Please draw the cap that holds the last bearing of a robot wrist. Datum: the front face of the fixed nose behind it, z toward the tool.

The nose is 53 mm across. It has a 41 mm spigot from z 0 to 3 and twelve M2.5 threads on a 47 mm circle, starting at 15°. The crossed roller bearing, 25 x 41 x 8, sits on the spigot's end, z 3 to 11. Its outer ring is split, so it needs support all round, and it must be clamped. A 0.5 mm gasket seals the joint.

A seal, 30 x 37 x 4, goes in front of the bearing. The turning tool flange, 40 mm across, begins at z 15.5. A 3 mm gauge key must enter the cap's front beside the flange, at 270°, to set the axis to zero.

Tilting moment up to 43 N m. 150 a year, indoors.

A split outer ring relies on its housing to stay round. I therefore put its whole seat in one unbroken 41 mm bore, which also slips over the nose's spigot. The bore ends in a shoulder at z 11, and the screws pull that shoulder against the ring.

For the ring to be clamped, the cap must not land on the nose. It starts at z 0.4 and squeezes the 0.5 mm gasket by a fifth.

A 37 mm bore, 4.2 mm deep, takes the seal. The front face is at z 15.2, which leaves 0.3 mm to the flange.

The twelve 2.7 mm holes lie midway in the wall, with 1.65 mm of metal on each side. A moment of 43 N m loads the worst screw with 4 x 43 / (12 x 0.047) = 305 N.

It is turned from 6061-T6. The key's notch, 1.5 mm deep, is milled, the holes are drilled in a jig, and the outside is painted.

The model, in CadQuery:

```python
"""Bearing cap. z = 0 is the wrist centre, 59 mm behind the nose's front face; z runs toward the tool."""

import cadquery as cq

WRIST = 85  # wrist centre to the flange's face
CLEARANCE = {2.5: 2.7, 3: 3.4, 4: 4.5, 5: 5.5, 6: 6.6, 10: 11}  # ISO 273

CUP_14_WIDTH = 6
CUP_14_DEPTH = 18.5
B_CROSSED_OD = 41
B_CROSSED_WIDTH = 8
ZERO_KEY = 3
ZERO_KEY_DEPTH = 1.5

TILT_DROP = 37.5
NOSE_D = 53
FLANGE_D = 40
FLANGE_T = 10.5
J6_SEAT = TILT_DROP + CUP_14_WIDTH / 2
J6_OUT = J6_SEAT + CUP_14_DEPTH
OUTPUT_SEAL_OD = 37
HUB_T = 3
J6_BEARING = J6_OUT + HUB_T
CAP_GAP = 0.3
CAP_PCD = 47
CAP_SCREWS = 12
GASKET_GAP = 0.4
NOSE_SPIGOT = 3
NOSE_END, CAP_END = J6_BEARING - NOSE_SPIGOT, WRIST - FLANGE_T - CAP_GAP
EDGE = 0.3

J6_BEARING_END = J6_BEARING + B_CROSSED_WIDTH
CAP_TOP = NOSE_END + GASKET_GAP  # the cap bears on the outer ring, and squeezes the gasket in what stays open
NOTCH_START = -FLANGE_D / 2 - ZERO_KEY / 2
NOTCH_END = -NOSE_D / 2 - 2

bearing_seat = (
    cq.Workplane("XY", origin=(0, 0, CAP_TOP))
    .circle(B_CROSSED_OD / 2)
    .extrude(J6_BEARING_END - CAP_TOP)
)


def outer_corner(edge):
    """All round edges but the one in the bottom of the bearing seat."""
    in_seat = abs(edge.Center().z - J6_BEARING_END) < 0.01 and abs(edge.radius() - B_CROSSED_OD / 2) < 0.01
    return not in_seat


cap = (
    cq.Workplane("XY", origin=(0, 0, CAP_TOP))
    .circle(NOSE_D / 2)
    .circle(OUTPUT_SEAL_OD / 2)
    .extrude(CAP_END - CAP_TOP)
    .cut(bearing_seat)
    .edges("%CIRCLE")
    .filter(outer_corner)
    .chamfer(EDGE)
)

# a circle of clearance holes
cap = (
    cap.faces(">Z")
    .workplane(origin=(0, 0, CAP_END))
    .polarArray(CAP_PCD / 2, 15, 360, CAP_SCREWS)
    .hole(CLEARANCE[2.5])
)

# a keyway for the mastering gauge
cap = (
    cap.faces(">Z")
    .workplane(origin=(0, 0, CAP_END))
    .center(0, (NOTCH_START + NOTCH_END) / 2)
    .slot2D(NOTCH_START - NOTCH_END + ZERO_KEY, ZERO_KEY, 90)
    .cutBlind(-ZERO_KEY_DEPTH)
)

result = cap
```
